This piece joins a detachable rotor arm to the side of a diving drone's polycarbonate hull, staying dry inside at 0.31 MPa of sea water and passing three motor leads; we need 3,000 a year. Taking x outboard from the hull's centreline, y aft from midway between the rotors and z from mid-height, it fills a recess in the 1.5 mm hull wall along (29.3, -16.5), (24.9, -34), (23.8, -58), where an upper and a lower shell close at z = 0, and it meets the arm along an arc through (33.1, -19.6), (28.2, -35), (26.8, -54), where the arm is about 19 high at the middle. The arm's 8.9 x 5.5 oblong plug, 6 long with a 1.2 O-ring in a groove 0.85 deep, enters at (34.9, -36.9) along a line 20 degrees forward of outboard, a 6.4 x 2.6 contact block sits behind it, two M2 screws, 15 apart and 3 inboard of the mouth, come from below, and the rotor pulls up with 1.4 N, 46 mm beyond the mouth. At (29.3, -16.5) the piece butts against the rear arm's saddle, along a line 63 degrees aft of outboard.

Flight asks little: 1.4 x 46 = 64 N mm at the mouth. Sealing and knocks decide the shape. I mould it in polycarbonate like the hull, so the bonded joint doesn't work as the temperature changes.

Glue alone shouldn't hold an arm. A neck of 8.7 x 4.9 mm passes through the hull wall, and a head of 11.4 x 8.4 lies behind it. The two shells close round the neck, so the saddle is hooked in and the glue mainly seals. The leads run through the neck.

The socket's bore is less than 0.1 a side larger than the plug, which squeezes the O-ring by about 0.3, a quarter of its cord. It opens with a lead-in. Wings beside it take threaded inserts 15 apart, with about 1.5 of wall round each. The outer skin blends from hull to arm and is hollowed behind a 1.3 wall to save mass.

The part in FreeCAD (millimetres):

```python
"""Front left saddle, in its socket's own frame.

The origin lies at (28.3, -34.5, 0) from the hull's datum; x points 20 degrees forward of outboard, and z up.
"""

import math

import FreeCAD as App
import Part
from FreeCAD import Vector

DRAFT = 0.7                                 # degrees on moulded walls
SLOPE = math.tan(math.radians(DRAFT))
BOND = 0.05                                 # a side, in bonded seats
INSERT_D = 3
TAIL_Y, NOSE_Y = 38, -81
HULL = [(TAIL_Y, 22.3, 16.4), (24, 24.7, 17.3), (10, 27.2, 18.1), (-4, 29.2, 18.5), (-18, 30, 18.5),
        (-33, 29.2, 18.4), (-48, 27.3, 18), (-63, 25, 17.3), (NOSE_Y, 22, 16.3)]
SHOULDER, CROWN = 0.6, 1.1                  # how full the oval sections are
WALL = 1.5
SEAL_LEAD_IN = (1.1, 0.4)
FRONT = dict(
    scallop=[(31.2, -11.5), (29.3, -16.5), (27.1, -24), (24.9, -34), (23.4, -44), (23, -51), (23.8, -58), (25.1, -63)],
    seam=[(33.1, -19.6), (28.2, -35), (26.8, -54)],
    root=[((30, -13), (23, -59), 10.8), ((33.2, -19.6), (27.2, -54.3), 7.7), ((37, -23.2), (30, -52.5), 6.2),   # rear edge, front edge, half height
          ((41.6, -25.6), (32.5, -52.5), 5), ((47, -26.5), (34.3, -53.7), 4), ((52, -25.6), (36.5, -57), 3.3)],
    socket=(28.3, -34.5), heading=-20, socket_l=7)
CUSP, CUSP_ANGLE = (29.3, -16.5), 63        # where the two saddles of a side meet
SADDLE_WALL = 1.3
SADDLE_NECK, SADDLE_HEAD, SADDLE_HEAD_T = (8.7, 4.9), (11.4, 8.4, 2.5), 1.3   # the shells close round the neck, and the head hooks behind their wall
SADDLE_TIP_Y = -60.8                        # the front saddle's feather edge ends blunt
SADDLE_ROOM_Y = (-23, 14.5)                 # ends of the hollow, across the socket
SPIGOT = (8.9, 5.5)
SPIGOT_L = 6
SOCKET_WALL = 1.2
WINGS = (18.8, 4.4)
ARM_SCREW_Y = 7.5
ARM_SCREW_BACK = 3
WING_FLARE = (21, 2.2)                      # this wide, so far behind the mouth: 1.5 of wall all round each insert
JACK_BLOCK = (6.4, 2.6)
SOCKET = (SPIGOT[0] + 2 * SOCKET_WALL + 0.1, SPIGOT[1] + 2 * SOCKET_WALL + 0.1)
BOTH = (1, -1)
UP = Vector(0, 0, 1)
SLEEVE_TAPER = math.tan(math.radians(0.55))

# From the hull's frame to the saddle's own: x is the way in which the arm is pulled off.
OWN = App.Placement(Vector(*FRONT["socket"], 0), App.Rotation(UP, FRONT["heading"])).inverse().toMatrix()


def arch(a, b, lean=0.0):
    """Control points of half a full oval, 2a wide and b high, whose feet lean in."""
    foot = a - lean * abs(b)
    return [(a, 0), (foot, b), (SHOULDER * a, CROWN * b), (-SHOULDER * a, CROWN * b), (-foot, b), (-a, 0)]


def bezier(poles):
    curve = Part.BezierCurve()
    curve.setPoles(poles)
    return curve.toShape()


def spline(points):
    curve = Part.BSplineCurve()
    curve.interpolate(points)
    return curve.toShape()


def half_oval(y, a, b):
    """The upper half of an oval, across the hull at y."""
    top = bezier([Vector(x, y, z) for x, z in arch(a, b, SLOPE)])
    return Part.Wire([top, Part.makeLine(Vector(-a, y, 0), Vector(a, y, 0))])


def chord_oval(start, end, height):
    """An upright oval between two points of the plan."""
    a, b = Vector(*start, 0), Vector(*end, 0)
    middle, half = (a + b) * 0.5, (a - b).Length / 2
    way = (a - b) * (0.5 / half)
    upper, lower = ([middle + way * x + UP * z for x, z in arch(half, s * height, SLOPE)] for s in BOTH)
    return Part.Wire([bezier(upper), bezier(lower[::-1])])


def stadium(x, size, grow=0.0):
    """A slot's outline, across the socket at x."""
    r, c = size[1] / 2 + grow, (size[0] - size[1]) / 2
    return Part.Wire([
        Part.makeLine(Vector(x, -c, -r), Vector(x, c, -r)),
        Part.Arc(Vector(x, c, -r), Vector(x, c + r, 0), Vector(x, c, r)).toShape(),
        Part.makeLine(Vector(x, c, r), Vector(x, -c, r)),
        Part.Arc(Vector(x, -c, r), Vector(x, -c - r, 0), Vector(x, -c, -r)).toShape()])


def rounded_rectangle(x, width, height, r):
    """A rounded rectangle's outline, across the socket at x."""
    a, b, m = width / 2, height / 2, r * (1 - math.sqrt(0.5))
    return Part.Wire([
        Part.makeLine(Vector(x, r - a, -b), Vector(x, a - r, -b)),
        Part.Arc(Vector(x, a - r, -b), Vector(x, a - m, m - b), Vector(x, a, r - b)).toShape(),
        Part.makeLine(Vector(x, a, r - b), Vector(x, a, b - r)),
        Part.Arc(Vector(x, a, b - r), Vector(x, a - m, b - m), Vector(x, a - r, b)).toShape(),
        Part.makeLine(Vector(x, a - r, b), Vector(x, r - a, b)),
        Part.Arc(Vector(x, r - a, b), Vector(x, m - a, b - m), Vector(x, -a, b - r)).toShape(),
        Part.makeLine(Vector(x, -a, b - r), Vector(x, -a, r - b)),
        Part.Arc(Vector(x, -a, r - b), Vector(x, m - a, m - b), Vector(x, r - a, -b)).toShape()])


def scallop_plan(inset=0.0, z=0.0, reach=9):
    """Outline of all that lies outboard of the line between the silver hull and the saddle."""
    line = [Vector(x - inset, y, z) for x, y in FRONT["scallop"]]
    (x0, y0, _), (x1, y1, _) = line[0], line[-1]
    rest = Part.makePolygon([
        line[-1], Vector(x1 + reach / 2, y1 - reach, z), Vector(40 + reach, y1 - reach, z),
        Vector(40 + reach, y0 + reach, z), Vector(x0 + reach / 2, y0 + reach, z), line[0]])
    return Part.Wire([spline(line), *rest.Edges])


def hull_skin():
    return Part.makeLoft([half_oval(*row) for row in HULL], True, False, False, 8)


def seam_arc():
    return Part.Arc(*[Vector(x, y, 0) for x, y in FRONT["seam"]]).toShape()


def outboard_of_seam(shift=0.0):
    """All that lies on the arm's side of the seam between saddle and arm."""
    circle = seam_arc().Curve
    return Part.makeCylinder(circle.Radius, 60, circle.Center + Vector(shift, 0, -30))


def root_skin():
    """The arm's root between its seam and its guard, solid."""
    root = Part.makeLoft([chord_oval(*row) for row in FRONT["root"]], True, False, False, 8)
    return root.common(outboard_of_seam())


def clamped_spline(points, start, end):
    """A cubic spline with a unit of parameter from point to point, and these derivatives at its ends."""
    n = len(points) - 1
    poles = [points[0], points[0] + start * (1 / 3), *points[1:-1], points[-1] - end * (1 / 3), points[-1]]
    for _ in range(60):                     # settles the inner poles, so that the curve meets every point
        for i in range(2, n + 1):
            before, after = 1 / 4 if i == 2 else 1 / 6, 1 / 4 if i == n else 1 / 6
            poles[i] = (points[i - 1] - poles[i - 1] * before - poles[i + 1] * after) * (1 / (1 - before - after))
    curve = Part.BSplineCurve()
    curve.buildFromPolesMultsKnots(poles, [4] + [1] * (n - 1) + [4], [float(k) for k in range(n + 1)], False, 3)
    return curve.toShape()


def rail(points):
    """A closed outline through these points of its upper half, and their mirror images below."""
    halves = []
    for s in BOTH:
        halves.append(clamped_spline([Vector(p.x, p.y, s * p.z) for p in points],
                                     Vector(0, -0.1, s * 1.25 * points[1].z), Vector(0, -0.1, -s * 1.25 * points[-2].z)))
    return Part.Wire(halves)


def point_at(edge, part):
    """The point at this part of an edge's length."""
    return edge.valueAt(edge.getParameterByLength(part * edge.Length))


def on(skin, p):
    """The top of a skin over a point of the plan."""
    upright = Part.makeLine(Vector(p.x, p.y, -40), Vector(p.x, p.y, 40))
    return Vector(p.x, p.y, max(v.Z for v in skin.common(upright).Vertexes))


def saddle_rails():
    """Points along the top of a saddle, rear to front: where it leaves the hull and where the arm begins."""
    spots = [(1 - math.cos(math.pi * k / 6)) / 2 for k in range(1, 6)]
    scallop = [Vector(x, y, 0) for x, y in FRONT["scallop"]]
    line, seam = spline(scallop), seam_arc()
    hull, root = hull_skin(), root_skin()
    center, radius = seam.Curve.Center, seam.Curve.Radius
    tips = sorted((v.Point for v in root.Vertexes if abs((v.Point - center).Length - radius) < 0.01), key=lambda p: -p.y)
    seam = Part.Arc(tips[0], point_at(seam, 0.5), tips[-1]).toShape()
    at_hull = [scallop[0], *(on(hull, point_at(line, u)) for u in spots), scallop[-1]]
    at_arm = [tips[0], *(on(root, point_at(seam, u) + Vector(0.02, 0, 0)) for u in spots), tips[-1]]
    return at_hull, at_arm


def saddle_skin(wall=0.0):
    """The blend from the hull to the arm; with wall, the sealed room in it."""
    at_hull, at_arm = saddle_rails()
    rails = [[a + (b - a) * part for a, b in zip(at_hull, at_arm)] for part in (-0.3, 1.3)]
    for points in rails if wall else ():
        middle, half, top = (points[0].y + points[-1].y) / 2, (points[0].y - points[-1].y) / 2, max(p.z for p in points)
        points[:] = [Vector(p.x - wall, middle + (p.y - middle) * (1 - wall / half), p.z * (1 - 0.8 * wall / top)) for p in points]
    flat = lambda points, x: [Vector(x, p.y, p.z) for p in points]
    skin = Part.makeLoft([rail(points) for points in (flat(rails[0], 5), *rails, flat(rails[1], 45))], True, True)
    return skin.cut(outboard_of_seam(-wall))


def saddle_place():
    """The part of the hull's scallop that this saddle fills."""
    place = Part.Face(scallop_plan(-BOND / 2, -30)).extrude(Vector(0, 0, 60))
    # this saddle's side of the plane between the two saddles of a side
    cusp = App.Placement(Vector(*CUSP, 0), App.Rotation(UP, CUSP_ANGLE - 90))
    this_side = Part.makeBox(100, 200, 80, Vector(BOND / 2, -100, -40)).transformed(cusp.toMatrix())
    behind_tip = Part.makeBox(100, 100, 80, Vector(0, SADDLE_TIP_Y, -40))
    return place.common(this_side).common(behind_tip)


def saddle_room():
    """The hollow behind the saddle's wall, in the saddle's own frame."""
    low, high = SADDLE_ROOM_Y
    back, front = -10, 20
    corners = [(back, low + back * SLOPE), (front, low + front * SLOPE), (front, high - front * SLOPE),
               (back, high - back * SLOPE), (back, low + back * SLOPE)]
    ends = Part.Face(Part.makePolygon([Vector(x, y, -25) for x, y in corners])).extrude(Vector(0, 0, 50))
    return saddle_skin(SADDLE_WALL).transformed(OWN).common(ends)


def socket_block(length):
    """The socket's outside, from its mouth back."""
    span, flare = WING_FLARE
    barrel, wings = [], []
    for back, width in ((0, WINGS[0]), (flare, span), (length, span)):
        x, grow = FRONT["socket_l"] - back, back * SLOPE * 0.8
        barrel.append(stadium(x, SOCKET, grow))
        wings.append(rounded_rectangle(x, width + 2 * grow, WINGS[1] + 2 * grow, 1 + grow))
    return Part.makeLoft(barrel, True, True).fuse(Part.makeLoft(wings, True, True)).removeSplitter()


def outboard_of_wall(inset):
    """All that lies outboard of a face of the hull's side wall, in the saddle's own frame."""
    half = Part.makeLoft([scallop_plan(inset + z * SLOPE, z) for z in (0, 20)], True, True)
    return half.fuse(half.mirror(Vector(0, 0, 0), UP)).transformed(OWN)


def sleeve():
    """It leads the wires through the saddle's hollow, and runs on as the head behind the hull's wall."""
    width, height, r = SADDLE_HEAD
    grow = 20 * SLEEVE_TAPER
    tube = Part.makeLoft([rounded_rectangle(-14, width, height, r),
                          rounded_rectangle(6, width + 2 * grow, height + 2 * grow, r + grow)], True, True)
    return tube.common(outboard_of_wall(WALL + SADDLE_HEAD_T))


def saddle():
    mouth = FRONT["socket_l"]
    floor = mouth - SPIGOT_L - 0.2
    (length, rise), (neck_w, neck_h) = SEAL_LEAD_IN, SADDLE_NECK
    tube = sleeve()

    block = socket_block(17).common(outboard_of_seam(-SADDLE_WALL / 2).transformed(OWN))
    room = saddle_room().cut(tube)
    neck = Part.makeBox(15, neck_w, neck_h, Vector(-14, -neck_w / 2, -neck_h / 2))
    hook = tube.cut(outboard_of_wall(WALL + BOND).cut(neck))

    part = saddle_skin().common(saddle_place()).transformed(OWN)
    part = part.cut(room).multiFuse([block, hook])

    seat = Part.makeLoft([stadium(x, SPIGOT, grow) for x, grow in ((mouth, 0.08 + rise), (mouth - length, 0.08), (floor, 0.03))], True, True)
    part = part.cut(seat)
    jack = Part.makeLoft([stadium(floor + 0.5, JACK_BLOCK, 0.08),
                          stadium(floor + 0.5 - 18, JACK_BLOCK, 0.08 - 18 * SLEEVE_TAPER)], True, True)   # socket insert, and its leads behind it
    part = part.cut(jack)
    for s in BOTH:
        height = WINGS[1] + 1
        part = part.cut(Part.makeCylinder(INSERT_D / 2, height, Vector(mouth - ARM_SCREW_BACK, s * ARM_SCREW_Y, -height / 2)))
    return part.removeSplitter()


result = saddle()
Part.show(result)
```
